- Upright bar of the frame round the back of an insulated freezer door. It joins a warm outer steel skin to a cold inner steel sheet, and it holds two door seals.
- All widths run inward from the door's outer edge; depths run from the sealing face into the door.
- Door height 1,520 mm. At both corners the face and both seals must run on into the horizontal bars.
- Skin: 1 mm steel, flush with the outer edge, ending 3 mm deep. The bar must locate inside it.
- Inner sheet: its edge is 88.5 mm in, 3 mm deep.
- Seals: 51 mm wide, centred 27.5 and 79.5 mm in. Each has a foot with a neck 4 mm wide and 2 mm long, then a 6 mm barb; it reaches 7 mm deep.
- Skin up to 30 °C, inner sheet down to −80 °C. Foam is poured behind.
- 3,000 a year.

Heat would run straight along any steel that joined the skin to the inner sheet. Over 1.4 m of height and the 87.5 mm between them, 1 mm steel would carry 50 × 0.001 × 1.4/0.0875 × 110 ≈ 88 W. This 3 mm polycarbonate face carries about 0.2 × 0.003 × 1.4/0.0875 × 110 ≈ 1 W, and polycarbonate stays tough in the cold.

The section is constant, so the bar is extruded and then cut at 45° at both ends, where face and grooves meet those of the next bars.

The face is 106 mm wide and backs both seals, which end 105 mm in. Each groove has a 4 mm mouth that holds the barb, and opens to 9 mm behind so that the barb can spread. It is 8 mm deep for the 7 mm foot. Ribs behind the grooves close them against the foam.

A 15 mm leg, set in by the skin's 1 mm, locates the bar inside the skin and gives a surface to bond.

The part in FreeCAD (millimetres):

```python
"""Door stile."""

import FreeCAD as App
import Part
from FreeCAD import Vector

CAB_H = 1520
WALL = 105
SKIN = 1
FRAME_T = 3
FRAME_LEG = 15
GROOVES = (27.5, 79.5)


def door_frame_section():
    face = [p for g in GROOVES for p in ((g - 2, 0), (g - 2, 2), (g - 4.5, 2), (g - 4.5, 8), (g + 4.5, 8), (g + 4.5, 2), (g + 2, 2), (g + 2, 0))]
    back = [p for g in GROOVES[::-1] for p in ((g + 7, FRAME_T), (g + 7, 10.5), (g - 7, 10.5), (g - 7, FRAME_T))]
    leg = [(SKIN + FRAME_T, FRAME_T), (SKIN + FRAME_T, FRAME_T + FRAME_LEG), (SKIN, FRAME_T + FRAME_LEG), (SKIN, FRAME_T)]
    return [(0, 0), *face, (WALL + 1, 0), (WALL + 1, FRAME_T), *back, *leg, (0, FRAME_T)]


outline = door_frame_section()
length = CAB_H

# Bar along X, overlong at both ends for the mitres
x0 = -length / 2 - 10
points = [Vector(x0, y, z) for y, z in outline]
section = Part.Face(Part.makePolygon(points + points[:1]))
bar = section.extrude(Vector(length + 20, 0, 0))

# 45 degree mitres, full length at y = 0
y0, y1 = -1, WALL + 2
mitre = [
    Vector(-length / 2 + y0, y0, -1),
    Vector(length / 2 - y0, y0, -1),
    Vector(length / 2 - y1, y1, -1),
    Vector(-length / 2 + y1, y1, -1),
]
envelope = Part.Face(Part.makePolygon(mitre + mitre[:1])).extrude(Vector(0, 0, FRAME_T + FRAME_LEG + 2))

result = bar.common(envelope)
Part.show(result)
```
